The rotor of our 60 kVA alternator has four poles at right angles, and each needs a coil. They are joined in series. At full load the exciter gives them 21 A at about 80 V, and each pole needs 4,000 ampere-turns.

Radii are from the shaft's axis, lengths from the pole's middle. The pole carries an insulating wrap, 66 wide and 256 long outside, with corners of radius 5. The wrap's flanges leave the coil the room from radius 43 to 85. Above lies the pole shoe, 122 wide, which must hold the coil's sides against centrifugal force. Past the pole's ends, two steel bars through the shoe hold the coil's ends instead, over a keeper at radius 86. After winding, three wedges are driven into each gap between poles. They bear on the coils' sides from radius 75 to 85 and keep them from bulging. The next pole has the same coil, so stay on your side of the 45° line between them and leave a way for cooling air. At one end the rectifier's plate stands at 155.

The rotor turns at 1,500 rpm and must survive 2,250. The insulation is class H. Build 1,600 a year.

Ampere-turns and current fix the number of turns: 4,000 / 21 = 190. The coil is wound in layers from flat copper wire, 2.5 x 1.5 mm, straight onto the insulated pole, then impregnated with the rotor, so that resin locks the turns.

Its section is cut to the space between the poles. At the root it is only 7 thick. It widens at 45° over the first 18 of height to 25, and stays so up to the shoe. At full thickness throughout, it would cross the 45° line near the root. The slope leaves about 4 between neighbouring coils there, and a wider channel further out.

At 116 wide, its sides lie wholly under the 122 shoe. Its ends reach 153, 2 short of the rectifier's plate. The shoe holds the sides only outward: at 2,250 rpm each also pushes away from its pole with 3.6 kN, which the wedges take. Each end pulls outward with about 2.5 kN, which its two bars take. The rotor must not be run up without wedges and bars.

The section is 888 mm² and the copper 190 x 3.53 = 671 mm². That is 76%, too much for round wire: at 2.12 mm, and 2.21 over its enamel, about 188 turns would go in even if all of them nested, and they can't where they cross. The flat wire is 2.6 x 1.6 over its enamel and lies flat on the pole. Fifteen layers, of 16 turns at the pole and fewer above the slope, have room for 198. The wire carries 21 / 3.53 = 5.9 A/mm².

The model, in build123d:

```python
"""Field coil. On a pole that points along z; the four are wound from one wire, in turn to the left and to the right. They lose 1.6 kW at 21 A."""

from build123d import *

FLOOR_T = 3.04
CORE_Z = (165, 405)
POLE_W = 64
POLE_ROOT = 42
POLE_NECK = 86
COIL_R = 4
WRAP_T = 1
COIL_BUILD = (8, 26)
POLE_Z = (CORE_Z[0] - FLOOR_T, CORE_Z[1] + FLOOR_T)
ADD, CUT = Mode.ADD, Mode.SUBTRACT
X, Y, Z = Vector(1, 0, 0), Vector(0, 1, 0), Vector(0, 0, 1)
ALONG = {"x": X, "y": Y, "z": Z}
ACROSS = {"x": Plane.YZ, "y": Plane.XZ, "z": Plane.XY}


def repeated(sketch, places):
    return Sketch([face.moved(place) for place in places for face in sketch.faces()])


def pads(w, h, r=0, at=((0, 0),)):
    with BuildSketch(mode=Mode.PRIVATE) as s:
        RectangleRounded(w, h, r) if r else Rectangle(w, h)
    return repeated(s.sketch, [Pos(*spot) for spot in at])


def slab(axis, sketch, start, end, mode=ADD):
    """Extrudes the sketch along an axis, from start to end."""
    return extrude(Pos(ALONG[axis] * min(start, end)) * (ACROSS[axis] * sketch), abs(end - start), dir=ALONG[axis], mode=mode)


def cut(axis, sketch, start, end):
    slab(axis, sketch, start, end, CUT)


def blend(axis, *sections, mode=ADD):
    """Lofts straight through (sketch, place along the axis) sections."""
    return loft([Pos(ALONG[axis] * at) * (ACROSS[axis] * s) for s, at in sections], ruled=True, mode=mode)


def coil_turn(wide, span, build):
    """A turn that lies build away from a pole."""
    return pads(wide + 2 * build, span[1] - span[0] + 2 * (COIL_R + build), COIL_R + build)


low, high = POLE_ROOT + WRAP_T, POLE_NECK - WRAP_T
knee = low + COIL_BUILD[1] - COIL_BUILD[0]
with BuildPart() as p:
    blend("z", (coil_turn(POLE_W, POLE_Z, COIL_BUILD[0]), low), (coil_turn(POLE_W, POLE_Z, COIL_BUILD[1]), knee))
    slab("z", coil_turn(POLE_W, POLE_Z, COIL_BUILD[1]), knee, high)
    cut("z", coil_turn(POLE_W, POLE_Z, WRAP_T), low, high)

result = p.part
```
